Design the winding of a small solenoid that trips a circuit breaker on short circuit. It carries 63 A continuously, and its plunger needs about 660 ampere-turns to move, which should happen at 220 A. The winding slips over a plastic sleeve of 7.3 mm diameter. Along the axis, from the core's collar as zero, there is room up to a steel wall at 16.6 mm. The case's side is 5.6 mm from the axis, and a steel floor lies 6.6 mm below it. On the side away from the case wall, flattened copper braids 3.8 mm wide are welded on: one below the axis at 2 mm, the other above it at 12.2 mm. Heat is hard to lose, so resistance should be low. Volume: 2 million a year.

660 ampere-turns at 220 A means three turns. The rest is fitting as much copper as possible into the ring round the sleeve, which is only 5.6 − 3.65 = 1.95 mm deep.

Flat wire fills that ring better than round. I wind copper ETP, 1.8 mm thick and 3.2 mm wide along the axis, which gives 5.76 mm² and 10.9 A/mm². About 97 mm of wire has 0.3 mΩ and loses 1.2 W at 63 A. The inside is 7.5 mm, 0.1 mm clear of the sleeve all round. The outside comes within 0.05 mm of the case, so the winding diameter needs close control.

The pitch of 3.4 mm leaves 0.2 mm between turns for the insulation, and the winding is 13.4 mm long. A fourth turn would make it 16.8 mm, too long for the space.

Both ends leave as straight tangents of 4.5 mm, one down and one up, and offer flat faces for the welds. Varnish after winding insulates the turns, and the welding faces stay bare.

The part in build123d (millimetres):

```python
"""Coil. Z runs along the axis from the middle of the lower lead, 2 mm from the core's collar; +X faces the braids and +Y points down."""

from build123d import *

X = (1, 0, 0)
Y = (0, 1, 0)
NEAR = (0, -1, 0)
COIL_R = 4.65
COIL_W = 3.2
COIL_T = 1.8
COIL_PITCH = 3.4
COIL_TURNS = 3
COIL_LEAD = 4.5

with BuildPart() as coil:
    with BuildLine() as path:
        turns = Helix(COIL_PITCH, COIL_PITCH * COIL_TURNS, COIL_R, lefthand=True)
    with BuildSketch(Plane(turns @ 0, x_dir=X, z_dir=NEAR)):
        Rectangle(COIL_T, COIL_W)
    sweep(path=path.line, is_frenet=True)
    for end, way in ((0, Y), (1, NEAR)):
        extrude(coil.faces().filter_by(GeomType.PLANE).sort_by_distance(turns @ end)[0], COIL_LEAD, dir=way)

result = coil.part
```
